A barbell parks by hooks, each made of two arms astride a 10 mm toothed plate with a 25 mm pin between them. This is the arm nearer the user, permanently fixed to a steel hub 38 mm in diameter that turns with the bar. An M10 bolt holds the pin, with its axis 195 mm from the hub's. A parked, overloaded bar pulls up to 0.8 kN through this arm, along its length. Hands and sweat reach it constantly, and 600 are needed a year.

The pull runs straight from pin to hub, so a flat link is enough. I laser-cut it from 8 mm S355 plate. Its weakest section, beside the hub hole, is about 126 mm² and sees only 6 MPa, so the outline follows from the holes and the weld.

The hub end has a 27 mm radius round a 38.3 mm hole. The 0.15 mm gap a side lets the arm slide onto the hub, and the rim of nearly 8 mm gives the weld something to hold. The pin end has a 17 mm radius round an 11 mm hole, so the plate overlaps the 25 mm pin by 4.5 mm all round and retains it sideways. Straight tangents join the two ends and leave no corners to catch a hand.

The edges are tumbled, and the arm is chromed after welding, because paint would wear off where hands pass.

The model, in CadQuery:

```python
"""Inner hook arm."""

import math
import cadquery as cq

PLATE = 8
HOLE_M10 = 11
FIT = 0.15
REACH = 195
HOOK_HUB = 27
HOOK_TIP = 17
HUB_D = 38
hub = HOOK_HUB
tip = HOOK_TIP
bore = HUB_D + 2 * FIT

slope = math.asin((hub - tip) / REACH)
c, s = math.cos(slope), math.sin(slope)

arm = (
    cq.Workplane("YZ")
    .moveTo(-hub * c, hub * s)
    .threePointArc((0, -hub), (hub * c, hub * s))
    .lineTo(tip * c, REACH + tip * s)
    .threePointArc((0, REACH + tip), (-tip * c, REACH + tip * s))
    .close()
    .moveTo(0, 0)
    .circle(bore / 2)
    .moveTo(0, REACH)
    .circle(HOLE_M10 / 2)
    .extrude(PLATE / 2, both=True)
)

result = arm
```
